This arm carries both hand grips of a hanging gripper and swings up and down on a pivot at its rear. Take the pivot axis as datum.

- Pivot: a welded-in cross hub, 17.8 mm in diameter.
- Behind it: a flat plate, 23 mm back. The arm's rear end, closed by a 2 mm welded cap, must swing past it.
- Beside it: cheeks 46 mm apart.
- Stops: round bars that meet the arm's top and bottom 43 mm forward.
- Front: a 5 mm plate, welded on with its rear face at 390 mm, closes the arm and carries one grip.
- Side grip: clamped on flat sides between 343 and 381 mm, by 5 mm bolts passing 18 mm above and below the centre line.

Hands can put 80 N m on the root. The arm is welded, then coated and baked. 60 a year.

The side clamp wants flat sides, and its bolts leave 31 mm of height between them, so a 30 mm square tube fits. In S235 with a 2 mm wall it has a section modulus of 1,865 mm³, and 80 N m gives 43 MPa. It is sawn to length and drilled; nothing else needs shaping.

The tube runs 13 mm behind the pivot and 390 mm in front, 403 mm in all. With its 2 mm cap the rear corners swing at a radius of about 21 mm, inside the 23 mm to the plate behind. An 18 mm hole through both sides takes the hub at mid-height, where bending stress is lowest.

Cap, hub and front plate close the tube, so air trapped inside would blow through the last weld and expand in the oven. A 4 mm vent in the underside, 330 mm from the pivot, lets it out and stays clear of the side clamp.

CAD program (CadQuery, mm):

```python
"""Handle arm. z runs forward from the tube's rear end and y points up; the pivot axis lies at z = 13."""

import cadquery as cq

tube, wall, tube_r = 30, 2, 3
vent_d = 4
hub_hole = 18
handle_tail, handle_l = 13, 403


def square_bar(size, r, length):
    return cq.Workplane("XY").rect(size, size).extrude(length).edges("|Z").fillet(r)


handle_vent = handle_l - 2 * tube

hub = cq.Workplane("YZ").moveTo(0, handle_tail).circle(hub_hole / 2).extrude(tube, both=True)
vent = cq.Workplane("XZ").moveTo(0, handle_vent).circle(vent_d / 2).extrude(tube)

result = (
    square_bar(tube, tube_r, handle_l)
    .cut(square_bar(tube - 2 * wall, tube_r - wall, handle_l))
    .cut(hub)
    .cut(vent)
)
```
